A mock payload of welded aluminium sheet is picked up by a machined grapple plate, and this pad joins the two. Its back is welded to a flat strip of 2 mm sheet, 160 mm long between its bend lines and 520 wide. From the strip's centre, three M12 screws arrive at (55, 0), (-55, 140) and (-55, -140) mm, through washers that are the only contact with the plate; they reach 15.5 mm past the washers. The payload weighs 75 kg with its centre about 0.65 m away, so held level it puts 480 N m on the joint. We need a single pad each year.

The 2 mm sheet can't hold a thread, so the pad supplies the metal. It is cut from 16 mm 5052-H32 plate, which welds well to sheet. Sixteen millimetres takes the full 15.5 mm of screw without letting it touch the sheet behind.

The single screw at x = 55 is the worst loaded: 480 N m / 0.11 m = 4.4 kN. Counting only half of the thread's cylinder, 292 mm², that is 15 MPa in shear.

At 152 x 340 mm the pad stops 4 mm short of each bend line and keeps 21 mm or more from each screw's centre to its edge. The corners are rounded to 12 mm. The faces stay as rolled: three washers find a plane even if welding warps the pad.

The model, in OpenSCAD:

```openscad
// Hood pad.

$fn = 96;

eps = 0.01;

// the plate stands on three washers, so that the weldment can't warp it
long = 152;
wide = 340;
t = 16;
r = 12;
screws = [[55, 0], [-55, 140], [-55, -140]];
screw = 12;

module holes(points, d, z0, z1) {
    for (p = points)
        translate([p[0], p[1], z0 - eps])
            cylinder(d = d, h = z1 - z0 + 2 * eps);
}

module slab(long, wide, r, z0, z1) {
    translate([0, 0, z0])
        linear_extrude(z1 - z0)
            offset(r)
                square([long - 2 * r, wide - 2 * r], center = true);
}

difference() {
    slab(long, wide, r, 0, t);
    holes(screws, screw, 0, t);
}
```
